The cover closes the gearbox of a 40 x 20 mm servo and holds the upper ends of its shafts; heights are from the seam and x from the case's middle. At x = -10 it takes a 10 x 2.5 mm ball bearing starting 4.4 mm up, round a 5.99 mm output shaft that leaves through a 0.5 mm cord ring to a horn 8.7 mm up, while bushes of 4.02 mm at x = 0.85 and 9.55 start at the same 4.4 mm; below them turn a 17.1 mm output wheel up to 1.45 mm, a 14.2 mm wheel at x = 0.85 from 1.7 to 4.1 mm, and the 4.7 mm pinion that drives it, at x = 9.55, up to 4.15 mm. It locates inside a 39 x 19 mm lip, 1.2 mm deep, with a 0.5 mm cord ring between them, is held by six M2 screws with 3.5 x 1.5 mm heads at x = -17.75, -3 and 17.75, y = -7.75 and 7.75, must stop a 2.2 mm pin at 5.7 mm radius 100 degrees each way from the -x side against 810 N, bears about 580 N at the bearing and 500 N at a bush, keeps out splashes, and is made 3,000 times a year.

All the seats must stand true to one another and to the case below. I mill the cover from 6061-T6, inside first, so bearing, bushes and spigot share one set-up, and anodise it black.

The spigot is 38.96 x 18.96 mm, which leaves 0.02 mm a side in the lip, and its sides are held to 0.012 mm. Below it a step makes room for the seam's ring. Beside the 17.4 mm wide gear room, that step is only 0.42 mm thick.

The bearing presses into a 9.99 mm bore. A 14 mm boss, 1.4 mm high, gives the depth for that bore and for the shaft ring's 6.8 mm gland above it.

The pin runs in a 2.4 mm wide curved track whose ends are the stops, so no extra piece is needed. Six screw heads sit in recesses 1.7 mm deep, open to the sides.

The model, in FreeCAD:

```python
"""Top cover. Z is from the case's bottom face, so the seam is at 30.3; X is from the case's middle."""

import math
import FreeCAD as App
import Part
from FreeCAD import Vector

LENGTH, WIDTH, HEIGHT, CORNER = 40, 20, 37, 2.25
TOP_SEAM = 30.3
SCREW_X, SCREW_Y, MID_SCREW_X = LENGTH / 2 - CORNER, WIDTH / 2 - CORNER, -3
RECESS_R, RECESS_DEPTH, EDGE = 2, 1.7, 0.5
BOSS_D, BOSS_H, BOSS_EDGE = 14, 1.4, 0.7
LIP = 0.5
SPIGOT_PLAY = 0.02
SPIGOT_FIT = 0.5
GLAND_W = 0.38
GLAND_H = 0.7
TOP_LEDGE = TOP_SEAM - SPIGOT_FIT - GLAND_H
LEAD_IN, SMALL_LEAD_IN = 0.3, 0.15
STAGES = [(0.3, 10, 48), (0.3, 13, 45), (0.4, 9, 34), (0.5, 10, 33)]  # modules of the stock hobs
PINION_SHIFTS = [0.5, 0.7, 0.55, 0.6]
PRESSURE_ANGLE = 25
CENTRES = [8.7, 8.7, 8.7, 10.85]  # each wheel is shifted to suit
OUTPUT_X = -10
CENTRE_X = OUTPUT_X + CENTRES[3]
MOTOR_X = CENTRE_X + CENTRES[0]
FLOAT = 0.05
BUSH_D = 4
BUSH_SEAT = 1.6
CEILING = 34.7
COVER_STEP = 32
GEAR_GAP = 0.15
BAY_R = 2.2
MID_PILLAR_R, SEAL_GLAND_D, SEAL_LIP_D, SEAL_LIP_T, COVER_RELIEF = 1.4, 6.8, 6.2, 0.4, 0.15
BEARING_D = 10
BEARING_W = 2.5
OUTER_RING_BORE = 8.8
BEARING_SEAT = BEARING_D - 0.01
STOP_PIN_D = 2.2
STOP_PIN_R = 5.7
STOP_TRACK_W = 2.4
HARD_STOP = 100
THREAD = {1.6: (0.35, 1.25, 1.8), 2: (0.4, 1.6, 2.1), 3: (0.5, 2.5, 3.4)}
CASE_SCREW = 2
CORNER_SCREWS = [(sx * SCREW_X, sy * SCREW_Y) for sx, sy in ((-1, -1), (1, -1), (1, 1), (-1, 1))]
MID_SCREWS = [(MID_SCREW_X, -SCREW_Y), (MID_SCREW_X, SCREW_Y)]
TOP_SEAT = HEIGHT - RECESS_DEPTH
UP = Vector(0, 0, 1)


def layer(face, bottom, top):
    """The face, extruded between two heights."""
    return face.translated(Vector(0, 0, bottom)).extrude(Vector(0, 0, top - bottom))


def turned(*profile):
    """A body of revolution about Z through (diameter, height) points."""
    points = [Vector(d / 2, 0, z) for d, z in profile]
    return Part.Face(Part.makePolygon(points + points[:1])).revolve(Vector(0, 0, 0), UP, 360)


def bore(d, mouth, floor, lead_in=0.0):
    """The room of a flat-bottomed hole, with a chamfer at its mouth."""
    way = math.copysign(1, floor - mouth)
    rim = [(d + 2 * lead_in, mouth), (d, mouth + way * lead_in)] if lead_in else [(d, mouth)]
    return turned((0, mouth), *rim, (d, floor), (0, floor))


def rounded_box(length, width, radius, bottom, top, x=0, y=0):
    """A box centred on (x, y), with its upright edges rounded."""
    box = Part.makeBox(length, width, top - bottom, Vector(x - length / 2, y - width / 2, bottom))
    return box.makeFillet(radius, [e for e in box.Edges if e.BoundBox.ZLength > 0.1])


def outline(bottom, top, inset=0.0):
    """The case seen along the output axis, between two heights."""
    return rounded_box(LENGTH - 2 * inset, WIDTH - 2 * inset, CORNER - inset, bottom, top)


def recesses():
    """Pockets for the screw heads, open to the sides."""
    pockets = []
    for x, y in CORNER_SCREWS:
        pockets.append(rounded_box(4 * RECESS_R, 4 * RECESS_R, RECESS_R, TOP_SEAT, HEIGHT,
                                   x + math.copysign(RECESS_R, x), y + math.copysign(RECESS_R, y)))
    for x, y in MID_SCREWS:
        end = Part.makeCylinder(RECESS_R, RECESS_DEPTH, Vector(x, y, TOP_SEAT))
        way_out = Part.makeBox(2 * RECESS_R, 2 * RECESS_R, RECESS_DEPTH,
                               Vector(x - RECESS_R, min(y, y + math.copysign(2 * RECESS_R, y)), TOP_SEAT))
        pockets.append(end.fuse(way_out).removeSplitter())
    return pockets


def wheel_shift(stage):
    """The shift with which a wheel meshes at its centre distance."""
    module, pinion, wheel = STAGES[stage - 1]
    angle, teeth = math.radians(PRESSURE_ANGLE), (pinion + wheel) / 2
    working = math.acos(module * teeth * math.cos(angle) / CENTRES[stage - 1])
    return round((math.tan(working) - working - math.tan(angle) + angle) * teeth / math.tan(angle) - PINION_SHIFTS[stage - 1], 3)


def wheel_tip(stage):
    module, _, teeth = STAGES[stage - 1]
    return round(module * (teeth + 2 + 2 * wheel_shift(stage)), 2)


def symmetric_face(left_end, side, right_end):
    """The face within two end arcs, the +Y side's edges from left to right, and their mirror image."""
    other_side = [e.mirror(Vector(0, 0, 0), Vector(0, 1, 0)) for e in reversed(side)]
    return Part.Face(Part.Wire([left_end] + side + [right_end] + other_side))


def cover_room():
    """The top cover's room round the wheels, with a pillar for each mid screw."""
    r = wheel_tip(4) / 2 + GEAR_GAP
    # the bays' arcs touch both the long side and the pillar
    bay_y = r - BAY_R
    flare = math.asin((SCREW_Y - bay_y) / (MID_PILLAR_R + BAY_R))
    bay_dx = (MID_PILLAR_R + BAY_R) * math.cos(flare)
    flare = math.degrees(flare)
    left, right = MID_SCREW_X - bay_dx, MID_SCREW_X + bay_dx
    left_end = Part.makeCircle(r, Vector(OUTPUT_X, 0, 0), UP, 90, 270)
    right_end = Part.makeCircle(r, Vector(-OUTPUT_X, 0, 0), UP, -90, 90)
    side = [
        Part.makeLine(Vector(OUTPUT_X, r, 0), Vector(left, r, 0)),
        Part.makeCircle(BAY_R, Vector(left, bay_y, 0), UP, flare, 90),
        Part.makeCircle(MID_PILLAR_R, Vector(MID_SCREW_X, SCREW_Y, 0), UP, 180 + flare, 360 - flare),
        Part.makeCircle(BAY_R, Vector(right, bay_y, 0), UP, 90, 180 - flare),
        Part.makeLine(Vector(right, r, 0), Vector(-OUTPUT_X, r, 0)),
    ]
    return symmetric_face(left_end, side, right_end)


def polar(centre, radius, angle):
    """The point at a distance and an angle in degrees from the centre."""
    a = math.radians(angle)
    return centre + Vector(radius * math.cos(a), radius * math.sin(a), 0)


def heading(start, end):
    """The direction from one point to another, in degrees."""
    return math.degrees(math.atan2(end.y - start.y, end.x - start.x))


def triangle_angle(a, b, opposite):
    """The angle in degrees between sides a and b of a triangle."""
    return math.degrees(math.acos((a ** 2 + b ** 2 - opposite ** 2) / (2 * a * b)))


def cover_upper_room():
    """Higher up: the 14.2 mm wheel, the pinion that drives it, and the stop pin's track, whose ends are the hard stops."""
    reach = HARD_STOP - math.degrees((STOP_TRACK_W - STOP_PIN_D) / 2 / STOP_PIN_R)
    r = wheel_tip(3) / 2 + GEAR_GAP
    bearing_r = BEARING_D / 2 + FLOAT
    track_r = STOP_TRACK_W / 2
    output, centre, motor = Vector(OUTPUT_X, 0, 0), Vector(CENTRE_X, 0, 0), Vector(MOTOR_X, 0, 0)
    track_end = polar(output, STOP_PIN_R, 180 - reach)

    # small rounds where the bearing's circle meets the track and the wheel's room
    track_angle = 180 - reach - triangle_angle(bearing_r + FLOAT, STOP_PIN_R, track_r + FLOAT)
    wheel_angle = triangle_angle(bearing_r + FLOAT, CENTRES[3], r + FLOAT)
    track_round = polar(output, bearing_r + FLOAT, track_angle)
    wheel_round = polar(output, bearing_r + FLOAT, wheel_angle)
    to_track = heading(track_round, track_end)
    to_wheel = heading(wheel_round, centre)

    left_end = Part.makeCircle(STOP_PIN_R + track_r, output, UP, 180 - reach, 180 + reach)
    right_end = Part.makeCircle(r, motor, UP, -90, 90)
    side = [
        Part.makeCircle(track_r, track_end, UP, to_track - 180, 180 - reach),
        Part.makeCircle(FLOAT, track_round, UP, to_track, track_angle + 180),
        Part.makeCircle(bearing_r, output, UP, wheel_angle, track_angle),
        Part.makeCircle(FLOAT, wheel_round, UP, wheel_angle - 180, to_wheel),
        Part.makeCircle(r, centre, UP, 90, to_wheel + 180),
        Part.makeLine(Vector(CENTRE_X, r, 0), Vector(MOTOR_X, r, 0)),
    ]
    return symmetric_face(left_end, side, right_end)


BOSS_TOP = HEIGHT + BOSS_H

part = outline(TOP_SEAM, HEIGHT)
for pocket in recesses():
    part = part.cut(pocket)
part = part.removeSplitter()
part = part.makeChamfer(EDGE, [e for e in part.Edges if e.BoundBox.ZMin > HEIGHT - 0.01])

boss = turned((0, HEIGHT), (BOSS_D, HEIGHT), (BOSS_D, BOSS_TOP - BOSS_EDGE), (BOSS_D - 2 * BOSS_EDGE, BOSS_TOP), (0, BOSS_TOP))
part = part.fuse(boss.translated(Vector(OUTPUT_X, 0, 0)))
# spigot, with a step for the ring
part = part.fuse(outline(TOP_LEDGE + GLAND_H, TOP_SEAM, LIP + SPIGOT_PLAY))
part = part.fuse(outline(TOP_LEDGE, TOP_LEDGE + GLAND_H, LIP + GLAND_W))
part = part.removeSplitter()

# gear rooms and seats
part = part.cut(layer(cover_room(), TOP_LEDGE, COVER_STEP))
part = part.cut(layer(cover_upper_room(), COVER_STEP, CEILING))
for seat in (
    bore(BEARING_D + 2 * FLOAT, CEILING, CEILING + LEAD_IN),  # starts the bearing square
    bore(BEARING_SEAT, CEILING, CEILING + BEARING_W),
    bore(OUTER_RING_BORE, CEILING, CEILING + BEARING_W + COVER_RELIEF),
    bore(SEAL_GLAND_D, CEILING, BOSS_TOP - SEAL_LIP_T),
    bore(SEAL_LIP_D, CEILING, BOSS_TOP),
):
    part = part.cut(seat.translated(Vector(OUTPUT_X, 0, 0)))
for x in (CENTRE_X, MOTOR_X):
    part = part.cut(bore(BUSH_D, CEILING, CEILING + BUSH_SEAT, SMALL_LEAD_IN).translated(Vector(x, 0, 0)))
for x, y in CORNER_SCREWS + MID_SCREWS:
    part = part.cut(bore(THREAD[CASE_SCREW][2], TOP_LEDGE, TOP_SEAT).translated(Vector(x, y, 0)))

result = part.removeSplitter()
Part.show(result)
```
